- Holds an air-speed probe in a wing's leading edge, and parts its two pressures.
- Datum: the leading edge on the probe's axis; distances run aft.
- Probe: steel tube, 4 mm outside and 3 mm inside. It reaches 64 mm ahead of the edge with its tip, and ends 26 mm behind it. Static pressure comes down this tube.
- A 1.5 mm pitot tube runs along the axis inside it, and must leave at the rear without leaking into the static side.
- A second 1.5 mm tube takes the static pressure away sideways, between 28 and 31 mm.
- A saddle supports the boss from 23 to 27 mm; foam holds it ahead of that.
- Load: a 10 N sideways knock at the probe's tip.
- Rain and frost. All joints are glued.
- Yearly need: 200.

The boss is a holder and a small pressure chamber in one. All its main features are round and on one axis, so I turn it from 6061-T6 and drill the side port in a jig. Anodising protects it from rain.

It is 6 mm across and 44 mm long, from 8 mm ahead of the edge to 36 mm behind. A 4.1 mm bore takes the probe and ends at 26 mm, where the probe seats on a step. A 3.2 mm bore goes on to 32, which makes a 6 mm chamber for the static pressure. The side port opens into it at 29.5 mm, behind the saddle.

In a plain bore nothing would stop the probe at 26: pushed in 4.3 mm too far, it would cover the whole side port, and the air speed would read wrong. The step catches 0.4 mm of the probe's 0.5 mm wall and leaves its 3 mm inside open to the chamber.

The pitot tube crosses the chamber and leaves through a 1.55 mm hole in the last 4 mm. Glue there seals the two pressures from each other.

A 10 N knock gives 0.64 N m at the leading edge, or 39 MPa in the boss's 0.95 mm wall. The front tapers over 4 mm down to the probe.

The model, in CadQuery:

```python
"""Probe boss. The static pressure leaves its chamber by the side; the pitot tube passes out through its rear.

z = 0 is the leading edge on the probe's axis, and z runs forward: distances aft are negative here.
"""

import math
import cadquery as cq

PROBE_D = 4
PROBE_SHANK_D = 6
PROBE_SHANK = 26  # the probe's length behind the leading edge
BOSS_Z = (-36, 8)
CHAMBER_END = -32
CHAMBER_D = 3.2  # wider than the probe's inside, narrower than its outside
AIR_TUBE = (1.5, 1.1)


def tan(degrees):
    return math.tan(math.radians(degrees))


def turned(*corners):
    """A round feature about z, from its (radius, z) corners."""
    return cq.Workplane("XZ").polyline(corners).close().revolve(360, (0, 0, 0), (0, 1, 0))


def blind_hole(d, deep):
    """A drilled hole down from z = 0, with the drill's point."""
    return turned((0, 0.5), (d / 2, 0.5), (d / 2, -deep), (0, -deep - d / 2 / tan(70)))


(rear, front), r, outer = BOSS_Z, PROBE_D / 2, PROBE_SHANK_D / 2
STATIC_PORT = cq.Workplane("YZ", origin=(-outer, 0, CHAMBER_END + 2.5))

boss = (
    turned((0, front), (r + 0.4, front), (outer, front - 4), (outer, rear), (0, rear))
    # the probe seats on the step at its end
    .cut(blind_hole(PROBE_D + 0.1, front + PROBE_SHANK).translate((0, 0, front)))
    .cut(blind_hole(CHAMBER_D, front - CHAMBER_END).translate((0, 0, front)))
    .copyWorkplane(cq.Workplane("XY", origin=(0, 0, rear)))
    .circle((AIR_TUBE[0] + 0.05) / 2)
    .cutBlind(CHAMBER_END - rear)
    .copyWorkplane(STATIC_PORT)
    .circle((AIR_TUBE[0] + 0.05) / 2)
    .cutBlind(outer)
)

result = boss
```
